At each moving jaw of a chuck, the cover has an opening 32 mm wide that starts 30 mm from the axis, and this plate must keep chips out of it and shed coolant while riding on the jaw. Coolant and fines that get past it fall into a gutter in the chuck's body and leave by a drain. The jaw offers a flat ledge 0.2 mm above the cover, from 33.5 to 43.3 mm radius when closed, with two M3 threads at 37.5 mm radius, 11 mm either side of the middle, and then moves 2.6 mm outward. A nut's tongue, 12 mm wide, rises through the ledge from 37.5 mm radius outward, the gripping jaw passes 4.4 mm above the ledge, and 1,800 plates a year are needed.

Chips load the plate lightly, so plain DC01 sheet does. A laser cuts the outline without a tool, and nickel plating resists coolant.

The plate is 38 mm wide, 3 mm over the opening on each side. With the jaw closed it reaches in to 22.7 mm radius. Fully open, it still overlaps the cover by 4.7 mm. It slides 0.2 mm above the cover, so the two don't rub. That gap is no seal: coolant and fines still seep through it, and the body's drain has to carry them off.

At 2.5 mm thick it takes countersunk M3 heads flush and leaves 1.9 mm below the gripping jaw. The inner edge is bevelled at 30° down to 0.4 mm, so that it runs under loose chips and lifts them.

A notch 13 mm wide in the outer edge clears the nut's tongue by 0.5 mm a side. The two screws stand beside it, over the ledge.

CAD program (build123d, mm):

```python
"""Chip guard. Rides on the master jaw, just clear of the cover. Origin: under the middle of its inner edge."""

from collections import namedtuple
from math import radians, tan
from build123d import *

HoleSize = namedtuple("HoleSize", "drill depth mouth tap pitch tap_depth", defaults=(0, 0, 0, 0))
DRILL_POINT = 118
GUARD_L = 20
GUARD_W = 38
GUARD_T = 2.5
GUARD_LAND, GUARD_ANGLE = 0.4, 30
GUARD_NOTCH_X, GUARD_NOTCH_W, GUARD_NOTCH_R = 14, 13, 2  # clears the T-nut
GUARD_SCREW_X, GUARD_SCREW_Y = 14.8, 11
GUARD_SCREW_HOLE = HoleSize(3.4, GUARD_T, 6.72)  # for ISO 10642 M3


def turned(outline):
    """A solid of revolution about z from its (radius, z) corners."""
    with BuildPart() as solid:
        with BuildSketch(Plane.XZ):
            Polygon(*outline, align=None)
        revolve(axis=Axis.Z)
    return solid.part


def drill(size, places, flat=False):
    """Cuts a hole, with its mouth and thread, down the z axis of each place in the piece being built."""
    core, wide = size.drill / 2, (size.tap or size.drill) / 2
    mouth = max(size.mouth / 2, wide)
    point = 0 if flat else core / tan(radians(DRILL_POINT / 2))
    outline = [(0, 1.5), (mouth, 1.5)]
    if mouth > wide:
        outline += [(mouth, 0), (wide, wide - mouth)]
    if 0 < size.tap_depth < size.depth:
        outline += [(wide, -size.tap_depth), (core, -size.tap_depth), (core, -size.depth)]
    else:
        outline += [(wide, -size.depth)]
    cutter = turned(outline + [(0, -size.depth - point)])
    with Locations(*places):
        add(cutter, mode=Mode.SUBTRACT)


ramp = (GUARD_T - GUARD_LAND) / tan(radians(GUARD_ANGLE))
with BuildPart() as guard:
    with BuildSketch():
        Rectangle(GUARD_L, GUARD_W, align=(Align.MIN, Align.CENTER))
        with Locations((GUARD_NOTCH_X, 0)):
            RectangleRounded(GUARD_L, GUARD_NOTCH_W, GUARD_NOTCH_R, align=(Align.MIN, Align.CENTER), mode=Mode.SUBTRACT)
    extrude(amount=GUARD_T)
    with BuildSketch(Plane.XZ):
        Polygon((0, GUARD_LAND), (ramp, GUARD_T), (0, GUARD_T), align=None)
    extrude(amount=GUARD_W, both=True, mode=Mode.SUBTRACT)
    drill(GUARD_SCREW_HOLE, [(GUARD_SCREW_X, side * GUARD_SCREW_Y, GUARD_T) for side in (-1, 1)])

result = guard.part
```
